The driver's overhead guard has a 6 mm roof plate, its top 2,180 mm above the floor, carried by side arms whose inner faces are 621 mm from the centre line and whose tops rise from 2,203 mm at the rear to 2,212 mm at the front. Three ribs, 50 mm deep, run fore and aft under it. The front edge still needs a stiff member.

That edge, in mm from the centre line and from the truck's rear datum, runs from (617, 495) to (300, 630), straight across, and back likewise on the other side. Both front corners are rounded to R1200.

If a pallet load of 15.7 kN comes down on the roof, take half of it on this member, spread along it. A drop test follows. Stay above 2,100 mm for the driver's view and within 780 mm of the rear datum, as the mast passes beyond. 200 a year.

Half the pallet load, 7.85 kN, spread over a span of about 1.24 m bends the member with 1.2 kN·m. A strip of plate on edge suits this: it is stiff downward, thin in the driver's view, and easily rolled to the roof's curve.

I use S355, 10 mm thick and 81 mm high. Its section modulus is 10.9 cm³, so the stress is about 110 MPa. That leaves a factor of three to yield for the shock of a real drop, which the test must confirm.

The inner face follows the roof plate's edge, with the same R1200 bends, so one long weld joins them. The bending sum needs both ends held, so each end must also be welded to its side arm, over the full 81 mm: its front corner comes within 0.1 mm of the arm's inner face, and each weld carries 3.9 kN. The top is at 2,203 mm, about 7 mm below the tops of the side arms there. The lower edge is at 2,122 mm, just below the ribs, so their ends are hidden from the front. The front face comes to 640 mm from the rear datum, well clear of the mast.

The part in CadQuery (millimetres):

```python
"""Front beam."""

from math import atan2, cos, sin, tan
import cadquery as cq

POST_Z = 2203
BEAM_Z = 2100
ROOF_FRONT = [(617, 495), (300, 630, 1200)]  # right half: end, then corner with its radius
T = 10

(end_x, end_y), (corner_x, corner_y, r) = ROOF_FRONT
bend = atan2(corner_y - end_y, end_x - corner_x)


def on_bend(radius, angle):
    """Point on the rounded corner, with the angle measured from +y towards +x."""
    return (
        corner_x - r * tan(bend / 2) + radius * sin(angle),
        corner_y - r + radius * cos(angle),
    )


half = (
    cq.Workplane("XY", origin=(0, 0, BEAM_Z + 22))
    .moveTo(0, corner_y)
    .lineTo(*on_bend(r, 0))
    .threePointArc(on_bend(r, bend / 2), on_bend(r, bend))
    .lineTo(end_x, end_y)
    .lineTo(end_x + T * sin(bend), end_y + T * cos(bend))
    .lineTo(*on_bend(r + T, bend))
    .threePointArc(on_bend(r + T, bend / 2), on_bend(r + T, 0))
    .lineTo(0, corner_y + T)
    .close()
    .extrude(POST_Z - BEAM_Z - 22)
)

result = half.union(half.mirror("YZ"))
```
